A robot's wrist joint has a strain-wave gear in a 69 mm bore. This part ties the gear's fixed ring and the output bearing to the lip at the bore's end.
- Datum: the lip's inner face, z = 0, z into the bore.
- Lip: six M3 screws on a 58 mm circle at 22.5, 90, 157.5, 202.5, 270 and 337.5°. On the same circle at 0°, a hardened 4 × 12 mm stop pin reaches out to z = -6.3.
- Output bearing: 51 mm outside, z = 0 to 5, up to 0.12 mm narrow. The lip must clamp it.
- Fixed gear ring: 60 mm outside, front face at z = 14.5, four M3 screws on a 54 mm circle at 30, 150, 210 and 330°. It must run true to the bearing.
- A 44 mm shaft shoulder, and behind it a 44 mm gear cup, turn inside from z = 5.
- Room: 64.6 mm diameter from z = 2.3; the next part starts at z = 17.5.
- Peak torque 28 N m.
- 36 a year.

The bearing and the gear ring must share one axis, so this is a turned ring, in 7075-T6 for strong threads in thin walls. At 28 N m the six lip screws share 28 / 0.029 = 970 N.

The bearing seat is 4.85 mm deep from a front face at z = 0.15. A 5 mm bearing therefore stands 0.15 mm proud, and the lip nips it even when it is 0.12 mm narrow. At the back, a 60.03 mm register 2 mm deep centres the gear ring. The 47 mm bore clears the turning cup by 1.5 mm all round.

Outside, a 68.97 mm pilot centres the part in the bore. It ends at z = 2.2, where the room narrows, and the body goes on at 64 mm. A chamfer leads the pilot in.

The M3 threads are 7 mm deep from the front and 6.5 mm from the back. Their drilled ends overlap in depth, but 1.7 mm of metal stays between them. The stop pin's hole is reamed 5.55 mm deep, which sets how far the pin stands out.

The model, in FreeCAD:

```python
"""Gear housing. Here z counts from the lip's outer face, so the lip's inner face, the brief's z = 0, is at z = 4."""

import math
import FreeCAD as App
import Part
from FreeCAD import Vector

PRESS = 0.02  # interference of pressed seats
LIGHT_PRESS = 0.01  # interference of bearing seats
SLIP = 0.03  # play of pilots, taken off the shaft
LEAD = 0.4  # lead-in chamfer
NIP = 0.15  # left under the screws that clamp the output bearing, whose rings are up to 0.12 narrow
PITCH = {2: 0.4, 2.5: 0.45, 3: 0.5, 4: 0.7, 5: 0.8}
TAP_DRILL = {2: 1.6, 2.5: 2.05, 3: 2.5, 4: 3.3, 5: 4.2}
DRILL_POINT = 140
DRUM_BORE, DRUM_ROOM = 69, 70.2  # the drum's bore at the lip, which the pilot fits, and the wider bore behind it, by which the part goes in
LIP_T = 4
LIP_PCD, LIP_ANGLES = 58, (22.5, 90, 157.5, 202.5, 270, 337.5)
STOP_PIN_D = 4
STOP_PIN_L = 12
STOP_PIN_OUT = 2.3
RING_D = 51
RING_W = 5
RING_END = LIP_T + RING_W
CASE_FACE = LIP_T + NIP
CASE_D, CASE_BORE, CASE_PILOT, REGISTER = 64, 47, 2.2, 2


class Small:
    """The unit of J5 to J7: strain-wave set of size 17, and motor 38 x 10"""
    SPLINE_D, SPLINE_Z, SPLINE_PCD, SPLINE_ANGLES = 60, 18.5, 54, (30, 150, 210, 330)


def polar(radius, angle, z=0):
    return Vector(radius * math.cos(math.radians(angle)), radius * math.sin(math.radians(angle)), z)


def circle_of(pcd, angles, z=0):
    return [polar(pcd / 2, angle, z) for angle in angles]


def turn(section):
    """Revolves a half section, given as (radius, z), about z."""
    points = [Vector(r, 0, z) for r, z in section]
    face = Part.Face(Part.makePolygon(points + points[:1]))
    return face.revolve(Vector(0, 0, 0), Vector(0, 0, 1), 360)


def shaped_holes(points, way, section):
    """Drills on the given points, for holes whose z points out of the work."""
    drill = turn(section)
    turned = App.Rotation(Vector(0, 0, 1), way)
    return [drill.transformed(App.Placement(point, turned).toMatrix()) for point in points]


def point_of(d):
    return d / 2 / math.tan(math.radians(DRILL_POINT / 2))


def drilled_for(thread, depth):
    return depth + 1.6 * PITCH[thread]


def tapped_holes(points, way, thread, depth):
    core, drilled = TAP_DRILL[thread], drilled_for(thread, depth)
    return shaped_holes(points, way, [(0, 0), (thread / 2, 0), (thread / 2, -depth), (core / 2, -depth), (core / 2, -drilled), (0, -drilled - point_of(core))])


def dowel_holes(points, way, d, depth):
    """Reamed to the depth at which the pin stops."""
    seat, core = (d - PRESS) / 2, (d - 0.2) / 2
    return shaped_holes(points, way, [(0, 0), (seat, 0), (seat, -depth), (core, -depth), (core, -depth - 0.6), (0, -depth - 0.6 - point_of(2 * core))])


UP, DOWN = Vector(0, 0, 1), Vector(0, 0, -1)


def gear_housing_section(u):
    """The pilot's chamfer leads it over the step in the drum's bore."""
    pilot, step, case, seat, register = (DRUM_BORE - SLIP) / 2, (DRUM_ROOM - DRUM_BORE) / 2, CASE_D / 2, (RING_D - LIGHT_PRESS) / 2, (u.SPLINE_D + SLIP) / 2
    outside = [(pilot - step, CASE_FACE), (pilot, CASE_FACE + step), (pilot, LIP_T + CASE_PILOT), (case, LIP_T + CASE_PILOT)]
    top = u.SPLINE_Z + REGISTER
    back = [(case, top), (register + LEAD, top), (register, top - LEAD), (register, u.SPLINE_Z), (CASE_BORE / 2, u.SPLINE_Z)]
    return outside + back + [(CASE_BORE / 2, RING_END), (seat, RING_END), (seat, CASE_FACE + LEAD), (seat + LEAD, CASE_FACE)]


LIP_TAP = 7
SPLINE_TAP = 6.5
STOP_PIN_SEAT = STOP_PIN_L - STOP_PIN_OUT - CASE_FACE


def spline_screws(u, z):
    return circle_of(u.SPLINE_PCD, u.SPLINE_ANGLES, z)


u = Small

housing = turn(gear_housing_section(u))
holes = tapped_holes(circle_of(LIP_PCD, LIP_ANGLES, CASE_FACE), DOWN, 3, LIP_TAP)
holes += dowel_holes([Vector(LIP_PCD / 2, 0, CASE_FACE)], DOWN, STOP_PIN_D, STOP_PIN_SEAT)
holes += tapped_holes(spline_screws(u, u.SPLINE_Z), UP, 3, SPLINE_TAP)

result = housing.cut(holes)
Part.show(result)
```
